Asparagus bruises easily. Design the soft insert for the jaws of a harvesting hand that holds a spear while it is cut and then carries it to a crate. Two are stacked in each of two jaws, which makes 160 a year.

The datum is the spear's upright axis, with the jaws shut. Each jaw has a pocket that opens toward the spear. Its sides are 13 mm either side of the axis as far as 10 mm back, then slope in to 4.5 mm either side at 18.5 mm back, with corners rounded by 8 mm. The jaw's hard faces end 5 mm from the axis. The pocket is at least 44.8 mm high for the pair.

Spears are 8 to 22 mm thick and weigh up to 0.1 kg. Both jaws close to the same position whatever the spear. Under each jaw is a blade whose edge then reaches 2 mm past the axis, so a spear is cut through while each jaw is still about 2 mm from shut, and must be held by then. The inserts get wet with sap, are wiped daily and must be easy to replace.

Since the jaws always close fully, the pad alone has to make up the 14 mm between the thinnest and thickest spear. That calls for a deep, very soft sponge, and I choose EPDM foam, which stands water.

The pad fills the pocket and comes forward to 0.3 mm from the axis, so only foam meets the spear, never the jaw's edge. A shallow groove, 1.5 mm from the axis at its floor, centres the spear. When the blades are through, its floor is still about 3.5 mm from the axis, so an 8 mm spear is already held, about 0.5 mm deep in each pad. With the jaws shut it sinks 2.5 mm into each. A 22 mm one sinks 9.5 mm into the 17 mm behind the groove, a squeeze of 56 percent. Whether that marks a thick spear has to be tested.

Each pad is 20 mm high, cut straight from 20 mm sheet with a simple knife die; two make 40 mm in the 44.8 mm pocket. Glue holds them, and a worn one is peeled out.

The model, in FreeCAD:

```python
"""Grip pad. Soft EPDM sponge, ASTM D1056 2A0: 15 kPa at most to squeeze it by a quarter."""

import FreeCAD as App
import Part
from FreeCAD import Vector

PAD_PLAN = [(0, 1.5), (8, 0.3), (13, 0.3), (13, 10), (4.5, 18.5)]  # half, from the spear's axis: the shallow groove holds the thinnest spear before the blades have cut through it
PAD_LAYER = 20  # two to a jaw
PAD_CORNER = 8

# A pad's outline, about a spear's axis
points = [*PAD_PLAN, *((-x, y) for x, y in PAD_PLAN[:0:-1])]
plan = Part.Face(Part.makePolygon([Vector(x, y, 0) for x, y in points + points[:1]]))

pad = plan.extrude(Vector(0, 0, PAD_LAYER))
corners = [
    e for e in pad.Edges
    if abs(e.CenterOfMass.z - PAD_LAYER / 2) < 0.01 and e.CenterOfMass.y > PAD_PLAN[3][1] - 0.01
]
pad = pad.makeFillet(PAD_CORNER, corners)

result = pad
Part.show(result)
```
